This closes the front of a cart's electrical cabinet against mill dust, and shows the supply voltage. The opening is 375 mm wide and 173 mm high. Seen from its hinge side, the hinge axis is 25 mm before the opening and 5 mm in front of the cabinet's face, with 10 mm hinges that are welded on. The cabinet ends 45 mm beyond the opening. A hollow seal, 12 mm wide and 13 mm high, is glued inside and works when squeezed by 2 mm. A quarter-turn latch with a 19 mm barrel grips behind the opening's far edge, its axis 17 mm inside that edge. A voltmeter needs a 48 mm barrel hole and two M3 screws, 52 mm apart and 18 mm below its centre. It opens by hand. Sixty a year.

A flat sheet would bow between hinges and latch and leak at the seal, so I fold all four edges into a shallow pan. It is 2 mm DC01, laser-cut and folded.

The pan is 440 x 215 mm, which overlaps the opening by 20 mm or so, and by 45 mm at the latch side. The seal sits on that overlap. The edges are 13 mm deep outside, so 11 mm inside. They meet the cabinet just when the 13 mm seal is squeezed by 2 mm, and no one can crush it further.

The folds stop 5 mm short of each corner, so they don't collide and need no corner welds; the seal lies inside those gaps. The latch hole is 19.4 mm, 62 mm from the free edge. The meter has a 49 mm hole and two of 3.4 mm. The rims and ends of the folds and the notches between them are broken by 0.4 mm for hands, before the door is powder-coated. With only the rims broken, all four corners would stay sharp, just where a hand takes hold of the door.

The part in OpenSCAD (millimetres):

```openscad
/*
Door. A pan with its outer face on z = 0; the hinges are at -X.

+Y is up, and +Z points into the cabinet. The origin is the pan's middle, 200 mm past the opening's hinge-side edge and 1.5 mm below the opening's middle.
*/

$fn = 96;

EDGE_BREAK = 0.4;  // on the rims and ends of the folds, and in the notches between them
SHEET_T = 2;
SHEET_R = 2;
DOOR_W = 440;
DOOR_H = 215;
DOOR_DEPTH = 13;
LATCH_AT = 62;
LATCH_D = 19;
METER_AT = 253;
METER_D = 48;
METER_SCREWS = [52, 36];
CLEARANCE_M3 = 3.4;
eps = 0.01;

METER_HOLES = [for (side = [-1, 1]) [DOOR_W / 2 - METER_AT + side * METER_SCREWS[0] / 2, -METER_SCREWS[1] / 2]];
DOOR_HOLES = [
    [[DOOR_W / 2 - LATCH_AT, 0], LATCH_D + 0.4],
    [[DOOR_W / 2 - METER_AT, 0], METER_D + 1],
    for (hole = METER_HOLES) [hole, CLEARANCE_M3]
];
DOOR_CORNER = SHEET_T + SHEET_R + 1;

// Extrudes a section in XZ along Y, centred on y.
module along_y(length, y = 0) {
    translate([0, y, 0])
        rotate([90, 0, 0])
            linear_extrude(length, center = true)
                children();
}

// The filled section of a fold, inset from the sheet's outer face.
module section(span, inset, top) {
    bend = SHEET_T + SHEET_R;
    hull() {
        for (side = [-1, 1])
            translate([side * (span / 2 - bend), bend])
                circle(bend - inset);
        translate([-span / 2 + inset, bend])
            square([span - 2 * inset, top - bend]);
    }
}

// A sheet with both sides folded up, its rims and ends chamfered.
module folded(span, length) {
    inner = span / 2 - SHEET_T;
    flare = EDGE_BREAK + eps;
    above = DOOR_DEPTH + 1;

    difference() {
        hull() {
            along_y(length - 2 * EDGE_BREAK)
                section(span, 0, DOOR_DEPTH - EDGE_BREAK);
            along_y(length)
                section(span, EDGE_BREAK, DOOR_DEPTH);
        }

        // inside of the fold, wider at the rims
        along_y(length + 2 * eps) {
            section(span, SHEET_T, above);
            polygon([
                [-inner, DOOR_DEPTH - EDGE_BREAK],
                [inner, DOOR_DEPTH - EDGE_BREAK],
                [inner + flare, DOOR_DEPTH + eps],
                [-inner - flare, DOOR_DEPTH + eps]
            ]);
        }

        // inner chamfers of the ends
        for (side = [-1, 1])
            hull() {
                along_y(eps, side * (length / 2 - EDGE_BREAK + eps / 2))
                    section(span, SHEET_T, above);
                along_y(eps, side * (length / 2 + 1.5 * eps))
                    section(span, SHEET_T - flare, above);
            }
    }
}

module door() {
    difference() {
        union() {
            folded(DOOR_W, DOOR_H - 2 * DOOR_CORNER);
            rotate([0, 0, 90])
                folded(DOOR_H, DOOR_W - 2 * DOOR_CORNER);
        }
        for (hole = DOOR_HOLES)
            translate([hole[0][0], hole[0][1], -1])
                cylinder(d = hole[1], h = SHEET_T + 2);
    }
}

door();
```
